- Seat for one of two profile rails that guide an oven's sliding door. Datum: rail's outer end, x = 0; its centreline, y = 0; top of the supports, z = 0.
- Supports: three cross tubes, 50 mm wide, centred at x = 69, 469 and 869.
- Rail: 20 wide, 1,020 long, underside at z = 56. M5 screws every 60 from x = 30 reach 11 below it.
- Ball blocks, 44 wide, run between x = 78 and 1,016, with their underside 4.6 above the rail's seat.
- Deck: top at z = 54, opening from x = 17 to 1,025 and y = −11 to 16.
- On one side of the oven, two 30 × 10 uprights end under it at x = 229 and 759.
- Load: half of a 132 kg door, 650 N.
- The door must meet a flat seal, so both rails, 630 apart, need seats in one plane and must run parallel.
- Yearly need: 50.

The door's seal depends on two straight, level rails, so the seat has to be stiff and cut true after the frame's welding has pulled it about. I use solid S235 flat bar, sawn to 1,006 and welded across the three tubes. Seats, kerbs and holes of both bars are then milled in one set-up.

Below the seat the bar is 25 × 56. With 650 N at the blocks' furthest reach, 147 past the last tube, it sags 650 × 147² × 547 / (3 × 210,000 × 366,000) = 0.03 mm.

The seat is 20 wide, like the rail. Beside it stands a kerb 5 wide and 3 high, and the rail is pushed against this as it is screwed down. The ball blocks pass 1.6 above the kerb.

Seventeen M5 holes are threaded 14 deep, more than the screws' 11. Solid bar has the depth for that. The seat stands 2 above the deck, so the cutter never touches the sheet.

The part in build123d (millimetres):

```python
"""Rail bar. The rail is pushed against the kerb as it is screwed down.
The origin here is the bar's outer end, level with the deck's underside: x = 18, y = 0, z = 50 from the brief's datum."""

import math
from build123d import *

X, Y, Z = Vector(1, 0, 0), Vector(0, 1, 0), Vector(0, 0, 1)
ORIGIN = (0, 0, 0)
CUT = Mode.SUBTRACT
COARSE = {3: 0.5, 4: 0.7, 5: 0.8, 6: 1, 8: 1.25, 10: 1.5, 16: 2}
DRILL_POINT = math.tan(math.radians(20)) / 2
DECK_T = 4
TUBE = 50
BAR_X, BAR_L, BAR_W, BAR_THREAD = 24, 1006, 25, 14
SEAT_H = 2
KERB_H = 3
PAD_T = DECK_T + SEAT_H
RAIL_X = 6
RAIL_L = 1020
RAIL_W = 20
RAIL_PITCH = 60
RAIL_HOLES = [RAIL_PITCH / 2 + k * RAIL_PITCH for k in range(RAIL_L // RAIL_PITCH)]


def at(origin, up=Z, along=None):
    """A place: the piece's z points along up, and its x along along."""
    return Location(Plane(origin, x_dir=along or (Y if abs(up.X) > 0.9 else X), z_dir=up))


def block(xs, ys, zs, mode=Mode.ADD):
    with Locations((min(xs), min(ys), min(zs))):
        Box(*(max(s) - min(s) for s in (xs, ys, zs)), align=Align.MIN, mode=mode)


def outline(points):
    """A polygon; a third number chamfers that corner."""
    with BuildSketch() as section:
        with BuildLine():
            Polyline(*(p[:2] for p in points), close=True)
        make_face()
        for x, y, *edge in points:
            if edge:
                chamfer(section.vertices().sort_by_distance((x, y))[0], *edge)
    return section.sketch


def turn(profile, start=ORIGIN, way=Z, mode=Mode.ADD):
    """Revolves a closed profile of (diameter, height) pairs; a third number chamfers that corner."""
    revolve(at(start, way) * (Plane.XZ * outline([(d / 2, *rest) for d, *rest in profile])), Axis(start, way), mode=mode)


def thread_size(size):
    return size if isinstance(size, tuple) else (size, COARSE[size])


def core_size(size):
    d, pitch = thread_size(size)
    return round(d - pitch, 1)


def socket(size, mouth, floor, bore=0, beyond=3, point=DRILL_POINT):
    """The profile of a tapped hole from its mouth inward: the thread, and the core hole that runs on for some pitches."""
    (d, pitch), core, way = thread_size(size), core_size(size), math.copysign(1, floor - mouth)
    bottom = floor + way * beyond * pitch
    return [(d, mouth), (d, floor), (core, floor), (core, bottom), (bore, bottom + way * (core - bore) * point)]


def tap(size, starts, way, depth, **hole):
    for start in starts:
        turn([(0, 0), *socket(size, 0, depth, **hole)], start, way, CUT)


BAR_HOLES, BAR_YS = [(RAIL_X + x - BAR_X, 0, PAD_T) for x in RAIL_HOLES], (-RAIL_W / 2, BAR_W - RAIL_W / 2)

with BuildPart() as piece:
    block((0, BAR_L), BAR_YS, (-TUBE, PAD_T))
    block((0, BAR_L), (RAIL_W / 2, BAR_YS[1]), (PAD_T, PAD_T + KERB_H))
    tap(5, BAR_HOLES, -Z, BAR_THREAD)

result = piece.part
```
